Under a robot cleaner, this plate closes the chassis ahead of the right wheel and carries the wheel's swinging arm. Datum: robot's centre on the floor, front −y, right +x, mm.

The underside continues the body's: flat at z 10, rising 12° and then 30° toward the rim, with a brush's hollow, radius 34 about (95, −83, −10). Four chassis bosses end at z 21.5, at (76.7, −26.7), (88, −59.2), (121.3, −64.7) and (131.9, −37.4), for 2.2 screws from below. The arm turns on a 3 mm steel pin along x at y −50, z 20.5, and fills x 108 to 128.15 there. The pin is knurled to 3.22 from x 128.4 to 130.9. The arm must stop after dropping 26°, where its round case, radius 13.9, is centred at y −29.1, z 29.5, over x 114 to 128.15. A microswitch, 5.8 thick from x 92, slopes 12.5° down toward the rear. It has two 2 mm holes at 6.5 pitch, whose middle is at y −43, z 24. The wheel's middle is at x 104, and the pin sees about 25 N. Arm, pin and switch are fitted on the bench. We need 50,000.

Skin, pivot, stop and switch seat all belong to one bench-built module, so I make them one injection moulding in ABS. Two lugs hold the pin close beside the arm, at x 104 to 107.7 and 128.3 to 131.3. Their 2.98 mm hole is snug on the 3 mm pin, and the pin's knurl bites into the outer lug and holds it. The wheel's middle lies just beyond the inner lug, 25.8 mm from the middle of the outer one, and the lugs' middles are 23.95 mm apart. If all 25 N come from the wheel, the inner lug takes 25 × 25.8 / 23.95 = 27 N, and the bearing pressure is 27 / (3 × 3.7) = 2.4 MPa, which is little for ABS.

A cross wall catches the arm's round case at 26°. The switch hangs on two ribbed pegs, 1.96 mm thick, on an upright tab with a gusset. The ribs crush in its holes, so it needs no screws.

Four posts, 7.4 mm across, meet the chassis bosses. They are hollow from below, so the screw heads sink in and clamp 1.6 mm of plastic. The plate's edge leans 3° and leaves a 0.3 mm seam.

The part in FreeCAD (millimetres):

```python
"""Right wheel plate."""

import FreeCAD as App
import Part
from FreeCAD import Vector
from math import atan2, cos, degrees, hypot, radians, sin, sqrt, tan


def step(at, length, angle):
    """The point that lies `length` from `at` in the direction `angle`."""
    return at[0] + length * cos(radians(angle)), at[1] + length * sin(radians(angle))


def swung(point, angle):
    """A point turned about the origin."""
    return step((0, 0), hypot(*point), degrees(atan2(point[1], point[0])) + angle)


SIDES = (-1, 1)
DRAFT = 0.7
SHUT_OFF = 3  # lean of the edges along which the halves of a mould shut on each other
WALL = 2.5
SMALL_CLEAR = 2.5
PIN_HOLE = 2.98  # knurled pin of 3
UNDER, RIM = 10, 26
FLOOR = UNDER + WALL
FRONT_RAMP, RIM_RAMP = (32, 134, 12), (0, 131, 30)  # centre y, foot radius, slope
WHEEL_R = 32.5
WELL = (95, 114.8, 132, -32, 22, 40)  # inner, middle and outer x; front, middle and rear y
PLATE_SCREWS, PLATE_EAR_Z = [(76.7, -26.7), (88, -59.2), (121.3, -64.7), (131.9, -37.4)], 21.5
PIVOT = (-50, 20.5)
ARM_DROP = 26
FINE = 0.5
COARSE = 0.7
MOTOR_TEETH, FIRST_TEETH, SECOND_TEETH, AXLE_TEETH, PINION_TEETH = 14, 44, 56, 45, 12
AXLE = (51, WHEEL_R - PIVOT[1])
SECOND = step(AXLE, COARSE * (AXLE_TEETH + PINION_TEETH) / 2, 180)
FIRST_ANGLE = 162
FIRST = step(SECOND, FINE * (SECOND_TEETH + PINION_TEETH) / 2, FIRST_ANGLE)
MOTOR = step(FIRST, FINE * (FIRST_TEETH + MOTOR_TEETH) / 2, 142)
ARM_LOBES = [(AXLE, 18.7), (SECOND, 16.9), (FIRST, 13.9), (MOTOR, 13)]
DROP_SWITCH_X, DROP_ANGLE, DROP_PRESS = 92, -12.5, 10  # the arm's motor presses the switch at the end of the drop
DISH_AT, DISH_R, DISH_TOP = (95, -83), 27.5, 24


def outline(corners, z=0):
    """A closed wire through corners (x, y) or (x, y, radius)."""
    points, runs = [Vector(c[0], c[1], z) for c in corners], []
    for k, c in enumerate(corners):
        p = points[k]
        if len(c) > 2:
            a = (points[k - 1] - p).normalize()
            b = (points[(k + 1) % len(points)] - p).normalize()
            half = a.getAngle(b) / 2
            runs.append([p + a * (c[2] / tan(half)), p + (a + b).normalize() * (c[2] / sin(half) - c[2]), p + b * (c[2] / tan(half))])
        else:
            runs.append([p])
    edges = []
    for run, following in zip(runs, runs[1:] + runs[:1]):
        if len(run) == 3:
            edges.append(Part.Arc(*run).toShape())
        edges.append(Part.LineSegment(run[-1], following[0]).toShape())
    return Part.Wire(edges)


def inset(corners, d):
    """Counterclockwise corners, with every side moved inward by d."""
    moved = []
    for k, c in enumerate(corners):
        before, after = corners[k - 1], corners[(k + 1) % len(corners)]
        u = Vector(c[0] - before[0], c[1] - before[1], 0).normalize()
        v = Vector(after[0] - c[0], after[1] - c[1], 0).normalize()
        turn = u.cross(v).z
        p = Vector(c[0], c[1], 0) + (v - u) * (d / turn)
        moved.append((p.x, p.y, *[r - d if turn > 0 else r + d for r in c[2:]]))
    return moved


def rect(x0, x1, y0, y1):
    return [(x0, y0), (x1, y0), (x1, y1), (x0, y1)]


def ribbed(at, r, crest, n=6):
    """A circle with n crush ribs or teeth of a knurl, whose crests lie at the radius `crest`."""
    half, edges = min(degrees(0.4 / r), 140 / n), []
    for a in range(15, 375, 360 // n):
        rise, tip, fall, middle, following = [Vector(*step(at, length, angle), 0) for length, angle in (
            (r, a - half), (crest, a), (r, a + half), (r, a + 180 / n), (r, a + 360 / n - half))]
        edges += [Part.LineSegment(rise, tip).toShape(), Part.LineSegment(tip, fall).toShape(), Part.Arc(fall, middle, following).toShape()]
    return Part.Wire(edges)


def prism(corners, z0, z1, draft=DRAFT):
    """The outline, true at z0, extruded to z1; it narrows on the way by the draft."""
    d = abs(z1 - z0) * tan(radians(draft))
    return Part.makeLoft([outline(corners, z0), outline(inset(corners, d), z1)], True, True)


def along_x(wire, x0, x1):
    """A wire in (y, z), extruded along x."""
    solid = Part.Face(wire).extrude(Vector(0, 0, x1 - x0))
    solid.Placement = App.Placement(Vector(x0, 0, 0), App.Rotation(Vector(1, 1, 1), 120))
    return solid


def cone(at, d, z0, z1, draft=DRAFT):
    """A boss or a cored hole, of diameter d at z0; it narrows toward z1 by the draft."""
    height = abs(z1 - z0)
    return Part.makeCone(d / 2, d / 2 - height * tan(radians(draft)), height, Vector(*at, z0), Vector(0, 0, z1 - z0))


def rod(at, d, z0, z1):
    return Part.makeCylinder(d / 2, z1 - z0, Vector(*at, z0))


def post(at, d, tip, root):
    """A boss of diameter d at its tip."""
    return cone(at, d, tip, root, -0.55)


def ramp(which, t):
    centre, foot, slope = which
    foot -= t * tan(radians(slope / 2))
    return Part.makeCone(foot, 230, (230 - foot) * tan(radians(slope)), Vector(0, centre, UNDER + t))


def dish(t):
    """The hollow in which a side brush turns."""
    depth = DISH_TOP - UNDER
    r = (DISH_R ** 2 + depth ** 2) / (2 * depth)
    return Part.makeSphere(r + t, Vector(*DISH_AT, DISH_TOP - r))


def underbody(t=0):
    """The body around the plate; with t, the room that a wall of that thickness leaves."""
    return ramp(FRONT_RAMP, t).common(ramp(RIM_RAMP, t)).cut(dish(t))


def plate_outline():
    inner, middle, _, front = WELL[:4]
    return [(72, -19.5, 8), (72, -64, 8), (113, -64, 3), (118, -72, 3), (150, -88), (150, front - 1.2),
            (129.5, front - 1.2), (128.5, front - 2.3), (middle - 1.3, front - 2.3), (middle - 1.3, front), (inner, front), (inner, -19.5)]


def dropped(point):
    """Where a point of the arm lies in (y, z) when the wheel hangs free."""
    y, z = swung(point, -ARM_DROP)
    return PIVOT[0] + y, PIVOT[1] + z


PIVOT_LUGS = [(104, 107.7), (128.3, 131.3)]
SWITCH_TAB_X, SWITCH_RIB_Z = DROP_SWITCH_X + 5.9, FLOOR + 2


def pivot_hole():
    mouth, end, lead = PIVOT_LUGS[1][1] + 0.1, PIVOT_LUGS[0][0] - 0.5, 0.4
    r, x_axis = PIN_HOLE / 2, Vector(1, 0, 0)
    bore = Part.makeCylinder(r, mouth - lead - end, Vector(end, *PIVOT), x_axis)
    return bore.multiFuse([
        Part.makeCone(r, r + 0.3, lead, Vector(mouth - lead, *PIVOT), x_axis),
        Part.makeCylinder(r + 0.3, 180 - mouth, Vector(mouth, *PIVOT), x_axis)])


MICRO_HX = -5.4  # lever's hinge along x
MICRO_HY = 5.3  # lever's hinge above the mounting holes
MICRO_LIFT = 12.5  # lever's slope at rest
MICRO_PITCH = 6.5  # between the mounting holes
LEVER_ANGLE = DROP_ANGLE + MICRO_LIFT - DROP_PRESS  # the pressed lever lies against the can of the dropped motor, 9.4 from its hinge
DROP_HINGE = step(step(dropped(MOTOR), 14, LEVER_ANGLE - 90), -9.4, LEVER_ANGLE)
DROP_SWITCH = step(step(DROP_HINGE, -MICRO_HX, DROP_ANGLE), MICRO_HY, DROP_ANGLE - 90)

(y, z), r = dropped(FIRST), ARM_LOBES[2][1]
stop_y, (switch_y, switch_z) = WELL[3] - 2.8, DROP_SWITCH
pegs = [step(DROP_SWITCH, s * MICRO_PITCH / 2, DROP_ANGLE) for s in SIDES]

lug = outline([(PIVOT[0] - 4.4, UNDER), (PIVOT[0] + 4.4, UNDER), (PIVOT[0] + 3.6, PIVOT[1] + 3.6, 3.3), (PIVOT[0] - 3.6, PIVOT[1] + 3.6, 3.3)])
standing = [
    *[post(at, 7.4, PLATE_EAR_Z, UNDER) for at in PLATE_SCREWS],
    *[along_x(lug, x0 - 1, x1 + 1).common(prism(rect(x0 - 0.1, x1 + 0.1, -60, -40), UNDER, 30, 0.55)) for x0, x1 in PIVOT_LUGS],
    prism(rect(WELL[1] - 0.6, 127, stop_y - 2, stop_y), z - sqrt(r * r - (y - stop_y) ** 2), UNDER, -DRAFT),  # stop at full drop
    *[prism(rect(DROP_SWITCH_X + 0.2, SWITCH_TAB_X + 0.2, y - 1.2, y + 1.2), SWITCH_RIB_Z, UNDER, -0.55) for y, _ in pegs],  # low ribs on the floor under the pegs
    prism(rect(SWITCH_TAB_X, SWITCH_TAB_X + 1.7, switch_y - 5.5, switch_y + 5.5), switch_z + 3, UNDER, -0.55),  # tab of the drop switch
    prism(rect(SWITCH_TAB_X + 1, SWITCH_TAB_X + 4.5, switch_y - 0.8, switch_y + 0.8), switch_z, UNDER, -0.55)]  # its gusset

# the hollow above the floor, less all that stands in it
room = underbody(WALL).cut(standing)

plate = prism(plate_outline(), UNDER, switch_z + 5, SHUT_OFF)
plate = plate.common(cone((0, 0), 2 * 142.3, UNDER, switch_z + 5, SHUT_OFF))
plate = plate.common(underbody()).cut(room)
plate = plate.fuse([along_x(ribbed(at, 0.98, 1.15), DROP_SWITCH_X + 0.4, SWITCH_TAB_X + 1) for at in pegs])
plate = plate.cut([*[cone(at, 5.1, PLATE_EAR_Z - 1.6, UNDER - 1, -DRAFT) for at in PLATE_SCREWS],
                   *[rod(at, SMALL_CLEAR, 15, RIM) for at in PLATE_SCREWS],
                   pivot_hole()])

result = plate.removeSplitter()
Part.show(result)
```
